The floor of a 950 °C heating room is 690 × 1,140 mm and paved with plain bricks of 230 × 114. At four places cooling air has to come up through the paving. Zero is the middle of such a place, on the layer below.

- Four nozzles of bore 25 end flush with that layer, at ±55 across the room and ±25 along it.
- Each blows 37.5 m³/h of room air, also while the floor is still hot.
- The paving's top is at height 30.
- A heating coil of Ø39 runs along the room over the middle, with its underside 8.5 above the paving. The air should pass beside it.
- Other bricks of the floor or the room's wall border on all four sides.
- The part is bedded in refractory cement.
- Four per furnace make 60 a year.

I keep the size of the plain bricks, 230 × 114 × 30, so this one drops into the same pattern of three by ten and no neighbour has to be cut. It is insulating firebrick, like the rest of the floor, sawn to thickness.

Four 25 mm holes continue the nozzles' bores without a step. Each passes 0.0104 m³/s through 491 mm², which is 21 m/s.

The holes stand 110 apart across the room, one pair on each side of the heating coil. From a hole's edge to the coil there are 55 − 12.5 − 19.5 = 23 mm, so the cold jets rise past the wire and don't strike it.

Along the room they are 50 apart. That leaves 25 mm of brick between two holes and 19.5 to the long edges. The holes are core-drilled straight through, which suits a soft brick and needs no mould for 60 pieces a year.

The model, in CadQuery:

```python
"""Air brick."""

import cadquery as cq

BRICK_L = 230
BRICK_W = 114
BRICK_H = 30
AIR_HOLE = 25
AIR_HOLE_PITCH = (110, 50)


result = (
    cq.Workplane("XY")
    .box(BRICK_L, BRICK_W, BRICK_H, centered=(True, True, False))
    .faces(">Z")
    .workplane(origin=(0, 0, BRICK_H))
    .rarray(*AIR_HOLE_PITCH, 2, 2)
    .hole(AIR_HOLE)
)
```
